Central body of a small geared servo; it locates motor, gears, sensor and board. Datum: output axis x 0, rear seam z 0. Sizes in mm.

- Covers meet it at z 0 (40 × 20 outline, x −10 to 30) and z 17. Four 2 mm screws pass at x −7.9 and 27.9, y ±7.9.
- Motor: Ø17, x 20.15, front face z 11.7, boss Ø6 × 1.2; its pinion ends at z 16.1.
- First gear: x 10.85, Ø16 wheel at z 14.55 to 15.55. Its pin stands in a Ø3.54 × 1.7 bush from z 12.5.
- Second gear: x 19.85, same size of bush from z 19.35. Its rim, Ø14.8 over the teeth and Ø8.8 inside, hangs round that down to z 16.1.
- Output bearing: Ø6 bore, z 16.1 to 19.1, 180 N.
- Output wheel: Ø17.3, from z 18.1.
- Potentiometer: 9.6 square and 5 deep, corners cut off 2.8 × 45°, face at z 12.2, boss Ø4 × 1, held by two 1.7 mm screws at (−4.7, 4.7) and (4.7, −4.7); its Ø3 shaft passes through the bearing.
- Board: 20.2 × 16.1 × 1.2, at the rear seam.
- Gear centres within ±0.065.
- 50,000 a year.

Five seats in one piece, at 50,000 a year, point to one moulding in glass-filled nylon, cored from both sides of a 2.3 mm deck.

The second gear's axis is only 0.3 mm from the motor's, so its bush has to stand above the motor pinion. An 8 mm hood bridges the pinion and is open toward the first gear. That gear's wheel reaches under the hood and can't come from above, so a 16.4 mm lane over the rim, left free of lips, lets it slide in and drop into a nest. The deck is open 5.3 mm across under the hood's nose, so that the core forming its underside can shut off at 3°.

The output bearing slides onto a 5.99 mm spigot with a 3.2 mm hole for the potentiometer's shaft. 180 N at half the bearing's width acts 3.6 mm above the deck, and bends the foot of the spigot's 6.8 mm collar to about 23 MPa; the nylon bears some 100 MPa even when moist.

The motor's boss is centred in a 6.02 mm seat, and its pocket leaves a gap for glue. Thin lips at the rear seam fence the board.

The model, in build123d:

```python
"""Middle case. Here z starts at the rear cover's outer face, so the rear seam, the brief's z 0, is at z 11.5."""

from math import acos, atan, cos, pi, radians, sqrt, tan
from build123d import *

CASE_L = 40
CASE_W = 20
AXIS_IN = 10  # output axis from the near end
CASE_X = CASE_L / 2 - AXIS_IN
REAR_SEAM, FRONT_SEAM = 11.5, 28.5
DRAFT = 0.5  # the case is widest at the rear seam
SHUT_OFF = 3  # lean of the edges along which a mould's halves shut on each other
EDGE_R = 1.5
SEAM_BREAK = 0.15
SCREW_IN = 2.1  # case screws from the sides
SCREW_Y = CASE_W / 2 - SCREW_IN
SCREWS = [(CASE_X + sx * (CASE_L / 2 - SCREW_IN), sy * SCREW_Y) for sx in (-1, 1) for sy in (-1, 1)]
REAR_PILOT_X = SCREWS[-1][0] - 2 * SCREW_Y  # two pilot columns of the rear cover, in a square with the far screw holes; the rear lips stop short of them
WALL = 0.9
DECK_T = 2.3
WELL_DEPTH = 3
DECK_TOP = FRONT_SEAM - WELL_DEPTH
DECK_Z = DECK_TOP - DECK_T
COLUMN_R, CORE_R, BAY_R, ROOT_R = 2, 0.3, 0.5, 0.25  # screw columns; corners of the cores; feet of walls and ribs
SCREW_HOLE_D = 2.15
FIT = 0.05  # a side, round lips and potentiometer
LEAD_IN = 0.3
LIP_LEAD_IN = 0.2
LIP_T, FRONT_LIP_T = 0.9, 1.1
LOW_LIP_H, HIGH_LIP_H, HIGH_LIP_X = 0.7, 2, 5  # low under the output wheel; beyond it high, to guide the cover before its bushes meet pin and journal
RIB_T = 1.2
PAD_WALL = 0.8  # round and under the hood's bush
BAY_WALL = WALL + FIT + LIP_T
BAY_END, PARTITION_T, FENCE_W = 13.3, 0.8, 7
LEDGE_XS, LEDGE_REACH = (-3.5, 9), 0.8
PILOT_COLUMN_D = 3.6
STAGES = {1: (0.3, (10, 0.35, 0.018), (52, -0.35, 0.07)),
          2: (0.3, (12, 0.35, 0.018), (48, -0.35, 0.07)),
          3: (0.3, (12, 0.35, 0.018), (48, -0.35, 0.07)),
          4: (0.5, (10, 0.4, 0.018), (33, -0.2, 0.045))}
PRESSURE_ANGLE = 20
INFEED = 0.024  # of the hob past full depth: it clears the mate's tips, and gives part of the thinning


class Teeth:
    """Involute teeth as a hob cuts them, 2.25 modules deep and the infeed more."""

    def __init__(self, module, count, shift, thinning):
        self.module, self.count, self.shift, self.thinning = module, count, shift, thinning
        self.mesh_r = module * (count / 2 + shift)
        self.tip_d = 2 * (self.mesh_r + module)
        self.root_d = self.tip_d - 4.5 * module - 2 * INFEED
        self.base_d = module * count * cos(radians(PRESSURE_ANGLE))

    def flank(self, steps=4, to_d=None):
        """(radius, half the tooth's angle) from the root's fillet to the tip, or to a smaller diameter."""
        angle = radians(PRESSURE_ANGLE)
        thickness = self.module * (pi / 2 + 2 * self.shift * tan(angle)) - self.thinning
        half = thickness / (self.module * self.count) + tan(angle) - angle
        foot, tip = (tan(acos(self.base_d / d)) for d in (max(self.root_d + 0.6 * self.module, self.base_d), to_d or self.tip_d))
        rolls = [foot + (tip - foot) * k / steps for k in range(steps + 1)]
        return [(self.base_d / 2 * sqrt(1 + t * t), half - t + atan(t)) for t in rolls]


PINION = {k: Teeth(m, *pinion) for k, (m, pinion, wheel) in STAGES.items()}
WHEEL = {k: Teeth(m, *wheel) for k, (m, pinion, wheel) in STAGES.items()}
CENTRES = {k: PINION[k].mesh_r + WHEEL[k].mesh_r for k in STAGES}
LONG_PIN_X = CENTRES[4]
GEAR_2_X = LONG_PIN_X + CENTRES[3]
MOTOR_X = LONG_PIN_X + CENTRES[1]
BUSH_L = 1.7
BUSH_PROUD = 0.2
BUSH_SEAT_D = 3.5
HUB_L = 0.25
END_PLAY, PASS = 0.1, 0.55  # at each face that a gear runs on; between faces of gears that pass each other
GAP = 0.2
WHEEL_1_W = 1
GEAR_1_Z = DECK_TOP + BUSH_PROUD + END_PLAY
WHEEL_1_Z = GEAR_1_Z + HUB_L
WHEEL_2_Z = WHEEL_1_Z + WHEEL_1_W + PASS
LANE_W, NEST_D = WHEEL[1].tip_d + 2 * GAP, 16.5
LANE_LIFT = FRONT_SEAM + END_PLAY - GEAR_1_Z
HOOD_D, HOOD_NOSE_D, HOOD_ROOM_D = 8, BUSH_SEAT_D + 2 * PAD_WALL, 4.4  # the raised boss over the motor pinion, which carries gear 2's lower bush
HOOD_ROOF_Z = WHEEL_1_Z + WHEEL_1_W + LANE_LIFT + GAP
NOSE_OPENING_D = HOOD_NOSE_D + 2 * (HOOD_ROOF_Z - DECK_TOP) * tan(radians(SHUT_OFF))  # in the deck, for the core that forms the nose's underside
HOOD_BUSH_Z = HOOD_ROOF_Z + PAD_WALL
HOOD_TOP = HOOD_BUSH_Z + BUSH_L - BUSH_PROUD
BEARING_W = 3
SEAT_D = 5.99  # spigot
LOWER_BEARING_Z = WHEEL_2_Z
COLLAR_D = 6.8
MOTOR_D = 17
MOTOR_BOSS_D, MOTOR_BOSS_H = 6, 1.2
MOTOR_PLAY, MOTOR_BOSS_PLAY = 0.05, 0.01  # a side: the glue's gap at the pocket's floor; the boss, which centres the pinion
MOTOR_POCKET_R = MOTOR_D / 2 + MOTOR_PLAY + (DECK_Z - REAR_SEAM) * tan(radians(DRAFT))
MOTOR_SEAT_D = MOTOR_BOSS_D + 2 * MOTOR_BOSS_PLAY
POT_W, POT_H, POT_CORNER, POT_SINK = 9.6, 5, 2.8, 0.5
POT_Z = DECK_Z + POT_SINK
POT_HUB_H = 1
POT_SEAT_D = 4.02
POT_HOLE_D = 3.2
POT_PROUD = 0.15  # of its bosses, so that the screws' washers clamp it
POT_SCREW_AT, POT_BOSS_D, POT_PILOT_D, POT_PILOT_L = 4.7, 3.4, 1.4, 4.8
POT_SCREWS = [(s * POT_SCREW_AT, -s * POT_SCREW_AT) for s in (-1, 1)]
BOARD_T = 1.2
UP = (Align.CENTER, Align.CENTER, Align.MIN)
DOWN = (Align.CENTER, Align.CENTER, Align.MAX)


def level(z):
    return Plane.XY.offset(z)


def lean(z):
    """How far the draft has drawn the case's sides in at height z."""
    return abs(z - REAR_SEAM) * tan(radians(DRAFT))


def case_outline(z, inset=0):
    inset += lean(z)
    with BuildSketch(level(z)) as outline:
        with Locations((CASE_X, 0)):
            RectangleRounded(CASE_L - 2 * inset, CASE_W - 2 * inset, EDGE_R - inset)
    return outline.sketch


def corner_squares(z, reach, radius, screws=SCREWS, side=8):
    """A square at each screw that reaches so far inward from it and runs out past the case's corner."""
    with BuildSketch(level(z)) as squares:
        out = side / 2 - reach
        with Locations([(x + (out if x > CASE_X else -out), y + (out if y > 0 else -out)) for x, y in screws]):
            RectangleRounded(side, side, radius)
    return squares.sketch


def cover_room(z, inset=0, rounded=True):
    """The inside of a cover at its rim: within the wall, round the four screw columns."""
    wall = WALL + lean(z) + inset
    with BuildSketch(level(z)) as room:
        with Locations((CASE_X, 0)):
            Rectangle(CASE_L - 2 * wall, CASE_W - 2 * wall)
        add(corner_squares(0, COLUMN_R + inset, COLUMN_R + inset), mode=Mode.SUBTRACT)
        if rounded:
            round_corners(CORE_R)
    return room.sketch


def round_corners(radius):
    """Rounds every outside corner of the sketch in hand."""
    offset(amount=-radius)
    offset(amount=radius)


def drafted(sketch, height, angle=DRAFT):
    """A level sketch drawn up by height, or down if that is negative, narrowing by the draft."""
    faces = [face if face.normal_at().Z > 0 else -face for face in sketch.faces()]
    solids = [Solid.extrude_taper(face, (0, 0, abs(height)), angle) for face in faces]
    return solids if height > 0 else [solid.mirror(level(faces[0].center().Z)) for solid in solids]


def blind_seat(d, depth):
    """Sinks a flat-bottomed hole with a lead-in at each place in hand."""
    Cylinder(d / 2, depth, align=DOWN, mode=Mode.SUBTRACT)
    Cone(d / 2, d / 2 + LEAD_IN, LEAD_IN, align=DOWN, mode=Mode.SUBTRACT)


def lane(mode=Mode.SUBTRACT, align=Align.CENTER):
    """Takes gear 1's lane out of the sketch in hand."""
    with Locations((LONG_PIN_X, 0)):
        Rectangle(LANE_W, CASE_W, align=(Align.CENTER, align), mode=mode)


def well_outline():
    """The inside of the front lips and of the well under them, with gear 1's nest."""
    with BuildSketch(level(FRONT_SEAM)) as well:
        add(cover_room(FRONT_SEAM, FIT + FRONT_LIP_T, rounded=False))
        with Locations((LONG_PIN_X, 0)):
            Circle(NEST_D / 2)
    return well.sketch


def pot_outline(z, play=0):
    with BuildSketch(level(z)) as outline:
        Rectangle(POT_W + 2 * play, POT_W + 2 * play)
        chamfer(outline.vertices(), POT_CORNER)
    return outline.sketch


bay_y = CASE_W / 2 - BAY_WALL
spigot_top = LOWER_BEARING_Z + BEARING_W
with BuildPart() as case:
    extrude(case_outline(REAR_SEAM), FRONT_SEAM - REAR_SEAM, taper=DRAFT)
    chamfer(case.edges().group_by(Axis.Z)[0] + case.edges().group_by(Axis.Z)[-1], SEAM_BREAK)

    # Bay for potentiometer and board, with the board's ledges, and the motor's pocket
    with BuildSketch(level(REAR_SEAM)):
        with Locations((BAY_END, 0)):
            Rectangle(BAY_END + bay_y, 2 * bay_y, align=(Align.MAX, Align.CENTER))
        add(corner_squares(0, COLUMN_R, COLUMN_R, SCREWS[:2]), mode=Mode.SUBTRACT)
        with Locations((MOTOR_X, 0)):
            Circle(MOTOR_POCKET_R + PARTITION_T, mode=Mode.SUBTRACT)
        with Locations([(x, s * bay_y) for x in LEDGE_XS for s in (-1, 1)]):
            Rectangle(RIB_T, 2 * LEDGE_REACH, mode=Mode.SUBTRACT)
        round_corners(BAY_R)
    extrude(amount=DECK_Z - REAR_SEAM, taper=DRAFT, mode=Mode.SUBTRACT)
    with BuildSketch(level(REAR_SEAM)):
        with Locations((MOTOR_X, 0)):
            Circle(MOTOR_POCKET_R)
    extrude(amount=DECK_Z - REAR_SEAM, taper=DRAFT, mode=Mode.SUBTRACT)
    fillet(case.edges().filter_by_position(Axis.Z, DECK_Z - FIT, DECK_Z + FIT), ROOT_R)

    # Rear lips: they enter the rear cover, and fence the board on all four sides
    lip_start = SCREWS[0][0] + COLUMN_R + CORE_R + FIT
    lip_end = REAR_PILOT_X - PILOT_COLUMN_D / 2 - GAP
    with BuildSketch(level(REAR_SEAM)):
        with Locations((MOTOR_X, 0)):
            Circle(MOTOR_POCKET_R + PARTITION_T)
            Circle(MOTOR_POCKET_R, mode=Mode.SUBTRACT)
        Rectangle(2 * MOTOR_X, FENCE_W, mode=Mode.INTERSECT)
        with Locations([(lip_start, s * (bay_y + LIP_T / 2)) for s in (-1, 1)]):
            Rectangle(lip_end - lip_start, LIP_T, align=(Align.MIN, Align.CENTER))
        with Locations((-bay_y - LIP_T / 2, 0)):
            Rectangle(LIP_T, -2 * lip_start)
    extrude(amount=-BOARD_T)
    chamfer(case.edges().group_by(Axis.Z)[0], LIP_LEAD_IN)

    # Potentiometer's bosses, pocket and seat
    with BuildSketch(level(DECK_Z), mode=Mode.PRIVATE) as bosses:
        with Locations(POT_SCREWS):
            Circle(POT_BOSS_D / 2)
        with Locations(POT_SCREWS[0]):  # a web to the screw column beside it
            Rectangle(POT_BOSS_D, RIB_T, rotation=135, align=(Align.MIN, Align.CENTER))
    add(drafted(bosses.sketch, POT_SINK - POT_H + POT_PROUD))
    extrude(pot_outline(POT_Z - POT_H, 2 * FIT), POT_H, taper=DRAFT, mode=Mode.SUBTRACT)
    with Locations([(x, y, POT_Z - POT_H) for x, y in POT_SCREWS]):
        Cylinder(POT_PILOT_D / 2, POT_PILOT_L, align=UP, mode=Mode.SUBTRACT)
    with Locations(Pos(0, 0, POT_Z) * Rot(180, 0, 0)):
        blind_seat(POT_SEAT_D, POT_HUB_H + GAP)

    # The well, and the lips for the gear cover: open where gear 1 comes in, and its stop on the other side
    add(drafted(well_outline(), -WELL_DEPTH), mode=Mode.SUBTRACT)
    for start, end, height in ((-AXIS_IN, LONG_PIN_X - LANE_W / 2, LOW_LIP_H), (HIGH_LIP_X, CASE_L, HIGH_LIP_H)):
        with BuildSketch(level(FRONT_SEAM)):
            add(cover_room(FRONT_SEAM, FIT))
            add(well_outline(), mode=Mode.SUBTRACT)
            lane(align=Align.MIN)
            with Locations((start, 0)):
                Rectangle(end - start, CASE_W, align=(Align.MIN, Align.CENTER), mode=Mode.INTERSECT)
        extrude(amount=height)
        chamfer(case.edges().group_by(Axis.Z)[-1], LIP_LEAD_IN)

    # The lower bearing's collar and spigot
    with BuildSketch(level(DECK_TOP)):
        Circle(COLLAR_D / 2)
        lane()
    extrude(amount=LOWER_BEARING_Z - DECK_TOP)
    with BuildSketch(level(LOWER_BEARING_Z)):
        Circle(SEAT_D / 2)
        lane()
    extrude(amount=BEARING_W)
    chamfer(case.edges().group_by(Axis.Z)[-1], LEAD_IN)
    with Locations((0, 0, POT_Z)):
        Cylinder(POT_HOLE_D / 2, spigot_top - POT_Z, align=UP, mode=Mode.SUBTRACT)

    # Hood over the motor pinion, open toward gear 1; the motor's seat, and the opening in the deck under the hood's nose
    with BuildSketch(level(DECK_TOP)):
        with Locations((GEAR_2_X, 0)):
            Circle(HOOD_D / 2)
        lane()
    extrude(amount=HOOD_TOP - DECK_TOP, taper=DRAFT)
    with BuildSketch(level(DECK_Z)):
        with Locations((MOTOR_X, 0)):
            Circle(HOOD_ROOM_D / 2)
    extrude(amount=HOOD_ROOF_Z - DECK_Z, taper=DRAFT, mode=Mode.SUBTRACT)
    with BuildSketch(level(HOOD_ROOF_Z)):
        with Locations((GEAR_2_X, 0)):
            Circle(HOOD_NOSE_D / 2)
    extrude(amount=HOOD_TOP - HOOD_ROOF_Z, taper=DRAFT)
    with Locations(Pos(MOTOR_X, 0, DECK_Z) * Rot(180, 0, 0)):
        blind_seat(MOTOR_SEAT_D, MOTOR_BOSS_H + GAP)
    with BuildSketch(level(DECK_Z)):
        with Locations((GEAR_2_X, 0)):
            Circle(NOSE_OPENING_D / 2)
        lane(Mode.INTERSECT)
    extrude(amount=DECK_T, mode=Mode.SUBTRACT)
    with Locations((GEAR_2_X, 0, HOOD_TOP), (LONG_PIN_X, 0, DECK_TOP)):
        blind_seat(BUSH_SEAT_D, BUSH_L - BUSH_PROUD)

    # Screw holes, narrowest in the middle, where the mould's pins meet
    half = (FRONT_SEAM - REAR_SEAM) / 2
    waist, mouth = SCREW_HOLE_D / 2, SCREW_HOLE_D / 2 + half * tan(radians(DRAFT))
    with Locations([(x, y, REAR_SEAM + half) for x, y in SCREWS]):
        Cone(waist, mouth, half, align=UP, mode=Mode.SUBTRACT)
        Cone(mouth, waist, half, align=DOWN, mode=Mode.SUBTRACT)

result = case.part
```
